This plate is the backbone of a mower's wheel leg: it ties the axle's bearing housing (61.8 mm spigot, four M8 screws on 82 mm) to a gearbox 257 mm above it (49.8 mm spigot, four M8 on 72 mm), with the axle's centre as datum. On the far side from the wheel a chain runs round both centres within radii of 109 and 30 mm, a pad on an M6 screw 154 mm above and 79 mm ahead of the axle tensions it, and a 3 mm wall of S355 steel, 36 mm deep, is welded along the plate's edge, with 10 mm bosses for the cover's screws. The ground, 203 mm below the axle, pushes 1,245 N sideways and 1,430 N up in the tyre's plane, 92 mm from the plate; the steering head begins 312 mm above the axle, and 1,200 plates are needed yearly.

The leg bends most at the gearbox's lower screws, 435 mm above the ground: 1,245 N × 0.435 m + 1,430 N × 0.095 m = 680 N m. The plate is about 150 mm wide there. Alone, at 6 mm, it would see over 700 MPa, so it has to work with the welded wall as a channel. That section has a modulus of about 2,950 mm³, which gives 230 MPa at the wall's free edge. S235 would be at its yield point, so the wall has to be S355, and I take the same for the plate.

It is a flat laser-cut blank. The foot is an arc of 126 mm radius about the axle, which clears the chain and stays 77 mm off the ground. Holes of 62 and 50 mm centre the two spigots, so the screws needn't locate anything. Six small lobes on the edge carry the cover's side bosses outside the wall, out of the chain's way.

The model, in FreeCAD:

```python
"""Casing back. The origin lies on the ground under the steering axis: the axle's centre is 203 above it, and the plate's wheel side is at x = -70. +x points to the wheel, -y ahead and z up."""

import FreeCAD as App
import Part
from FreeCAD import Vector
from math import asin, atan2, cos, degrees, dist, pi, radians, sin

TYRE_R = 203
CASING_BACK = -70
BACK_T = 6
CROSS_Z = 460                    # height of the bevel gearbox's cross shaft
CASING_SHAPE = [(0, TYRE_R, 126), (-391, 258, 520), (-101, 340, 220), (40, 501, 6), (-49, 501, 6), (-155, 445, -100)]
BOSS_D, BOSS_LEVELS = 10, (120, 284, 441)
GEARBOX_PCD = 72
CHAIN_PITCH = 12.7
SMALL_TEETH = 12
LARGE_TEETH = 51
PAD_D, PAD_THROW = 44, 8                                     # eccentric chain pad
HOUSING_PCD = 82
CLEAR = {8: 9}
LEFT = Vector(-1, 0, 0)


def polar(radius, angle):
    return radius * cos(radians(angle)), radius * sin(radians(angle))


def casing_point(x, y):
    """A point on the plate's wheel side, with x and y as seen from the cover's side."""
    return Vector(CASING_BACK, -x, y)


def circle_of(diameter, count, height, start=45):
    """Places (y, z) on a circle round a shaft at that height."""
    places = []
    for i in range(count):
        y, z = polar(diameter / 2, start + 360 / count * i)
        places.append((y, height + z))
    return places


def wraps(circles):
    """A line that runs anticlockwise round circles (x, y, radius; negative if it lies outside): the angles at which it meets and leaves each."""
    normals = [degrees(atan2(b[1] - a[1], b[0] - a[0]) + asin((a[2] - b[2]) / dist(a[:2], b[:2]))) - 90 for a, b in zip(circles, circles[1:] + circles[:1])]
    spans = []
    for circle, meet, leave in zip(circles, normals[-1:] + normals, normals):
        spans.append((meet, meet + (leave - meet) % 360) if circle[2] > 0 else (meet, meet - (meet - leave) % 360))
    return spans


def loop(circles, grow=0.0):
    """The face inside that line, grown all round."""
    arcs = []
    for (x, y, r), (meet, leave) in zip(circles, wraps(circles)):
        points = []
        for angle in (meet, (meet + leave) / 2, leave):
            dx, dy = polar(r + grow, angle)
            points.append(casing_point(x + dx, y + dy))
        arcs.append(points)
    edges = []
    for this, following in zip(arcs, arcs[1:] + arcs[:1]):
        edges.append(Part.Arc(*this).toShape())
        edges.append(Part.makeLine(this[-1], following[0]))
    return Part.Face(Part.Wire(edges))


def drill(places, diameter):
    """A hole through the plate at each place (y, z)."""
    return [Part.makeCylinder(diameter / 2, BACK_T + 2, Vector(CASING_BACK + 1, y, z), LEFT) for y, z in places]


def boss_places():
    inside = loop(CASING_SHAPE, BOSS_D / 2)
    places = []
    for z in BOSS_LEVELS:
        line = Part.makeLine(casing_point(-300, z), casing_point(300, z))
        places += [v.Point for v in inside.common(line).Vertexes]
    return places


def casing_plate():
    plate = loop(CASING_SHAPE).extrude(LEFT * BACK_T)
    bosses = [Part.makeCylinder(BOSS_D / 2 + 1.5, BACK_T, place, LEFT) for place in boss_places()]
    return plate.multiFuse(bosses).removeSplitter()


def pitch_radius(teeth):
    return CHAIN_PITCH / 2 / sin(pi / teeth)


def pad_place():
    """The screw of the pad on the chain's front strand. Turned right back, the pad just touches a chain without sag; half a turn moves it 16 inward"""
    large, small = pitch_radius(LARGE_TEETH), pitch_radius(SMALL_TEETH)
    lean = asin((large - small) / (CROSS_Z - TYRE_R))
    offset = PAD_THROW - (large + small) / 2 - 5.5 - PAD_D / 2
    return offset * cos(lean), (TYRE_R + CROSS_Z) / 2 - offset * sin(lean)


holes = drill([(0, TYRE_R)], 62)
holes += drill(circle_of(HOUSING_PCD, 4, TYRE_R) + circle_of(GEARBOX_PCD, 4, CROSS_Z), CLEAR[8])
holes += drill([(0, CROSS_Z)], 50)
holes += drill([pad_place()], 6)

result = casing_plate().cut(Part.makeCompound(holes))
Part.show(result)
```
